- Digging edge of a toy excavator bucket, for children from 8 years: it should look and scoop like a toothed digger bucket, with no needle-sharp points.
- Datum: the corner where the bucket's floor ends and this piece begins, bent 25° from it.
- Cheeks on both sides, 2.5 mm thick, 42.5 mm apart inside and 47.5 mm outside. They take a tab centred 16.5 mm from the corner and end 30 mm from it.
- The teeth should stand 3 to 8 mm in front of the cheeks and shield their ends.
- Push at the teeth: up to 6 N, possibly on one tooth.
- Wet sand, dry beads, desk tops.
- Pressed together by hand, 5,000 a year.

I cut the lip by laser from 2.5 mm plywood, as one flat plate 35 mm long. It is 42.5 mm wide between the cheeks, with a 6.5 mm tab through each. The last 5 mm widens to 47.5 mm, so the outer teeth stand in front of the cheeks and take the knocks.

Eight V-shaped cuts make nine teeth at a pitch of 5.3 mm. The cuts are 4.4 mm deep and don't meet at the edge: the inner teeth keep flat tips 0.6 mm wide, and the outer two are about 2.8 mm wide. That avoids needle points, though a safety test must confirm it.

If one inner tooth takes all 6 N across the sheet, its root sees 6 × 4.4 / 5.5 = 5 MPa, which plywood bears. The outer teeth are weaker: each hangs on a neck 2.7 mm wide, between the last cut and the corner where the plate widens. Its section modulus is 2.7 × 2.5² / 6 = 2.8 mm³, and 6 N on the tooth's outer corner, 5.4 mm from the neck, gives 6 × 5.4 / 2.8 = 12 MPa. Plywood bears that with its face grain along the teeth, but with the grain across them a tooth could snap, so every lip must be laid on the sheet with the face grain along its teeth.

The model, in build123d:

```python
"""Bucket lip."""

from build123d import *

T = 2.5  # basswood plywood for model kits; each batch is measured, and slots and widths follow it
LEAD = 0.5  # lead-in chamfer on the corners of tabs
BUCKET_W = 47.5
BUCKET_GAP = BUCKET_W - 2 * T
SHELL_RUNS = ((33.5, -20), (24.5, -72), (24.5, -124), (35, -149))  # length and heading: top, back, floor, lip
BUCKET_TAB = 6.5
LIP_TAB_X, TEETH, TOOTH_L, TOOTH_TIP = 16.5, 9, 5, 0.6
LIP_L = SHELL_RUNS[3][0]


def tabs(width, length):
    """Adds a strip along y whose ends are tabs, with a lead-in at each corner."""
    x, y = width / 2, length / 2
    half = [(x - LEAD, -y), (x, LEAD - y), (x, y - LEAD), (x - LEAD, y)]
    Polygon(*half, *[(-u, -v) for u, v in half], align=None)


pitch = BUCKET_GAP / (TEETH - 1)
with BuildPart() as lip:
    with BuildSketch():
        Rectangle(LIP_L, BUCKET_GAP, align=(Align.MIN, Align.CENTER))
        with Locations((LIP_TAB_X, 0)):
            tabs(BUCKET_TAB, BUCKET_W)
        with Locations((LIP_L - TOOTH_L / 2, 0)):  # the outer teeth stand in front of the cheeks
            Rectangle(TOOTH_L, BUCKET_W)
        with Locations((LIP_L, 0)), GridLocations(0, pitch, 1, TEETH - 1):
            mouth = (pitch - TOOTH_TIP) / 2
            Polygon((0, -mouth), (0, mouth), (-TOOTH_L + TOOTH_TIP, 0), align=None, mode=Mode.SUBTRACT)
    extrude(amount=T / 2, both=True)

result = lip.part
```
